Inside the waist joint of a robot arm, a 22 mm thick bundle of cables and hoses passes down through a hollow motor shaft. The shaft has a 35 mm bore and spins at up to 4,800 rpm, and this part must keep the bundle off it. The part hangs from the turning column above: a 32.15 mm hole through a floor 8 mm thick. Taking that floor's top as zero, a fixed plastic ring steadies the lower end in a 32.3 mm bore from 153 mm down to a shoulder at 160 mm. A push-on edge bush needs 4 mm of the part standing above the floor. The column turns ±170°. Yearly need: 1,500.

A plain tube does the whole job. Stainless tube of 32 x 1 mm fits both holes as drawn, leaves 1.5 mm all round to the spinning bore, and keeps a 30 mm passage for the 22 mm bundle. A thicker wall would take room from the cables.

The length follows from the two ends: 4 mm above the floor for the bush, and 159 mm below it, which stops 1 mm short of the ring's shoulder. That makes 163 mm. The lower end stands 6 mm inside the ring.

The tube is bonded into the floor, where 0.15 mm of play leaves room for adhesive over 8 mm of length. Common tube may be 0.5% over size, which is 0.16 mm here and would jam, so it is ordered with its outside held to 32 ±0.1 mm. It needs no thread, flange or machining, only two square saw cuts, deburred inside and out: the cables rub past the bare lower edge, and a burr outside would score the plastic ring. 304 doesn't rust where the bundle rubs it.

The model, in CadQuery:

```python
"""Guide tube. Its top end is at z = 0, which is 4 mm above the floor's top."""

import cadquery as cq

TUBE_D = 32
TUBE_L = 163

bore = TUBE_D - 2
od = TUBE_D

result = cq.Workplane("XY").circle(od / 2).circle(bore / 2).extrude(-TUBE_L)
```
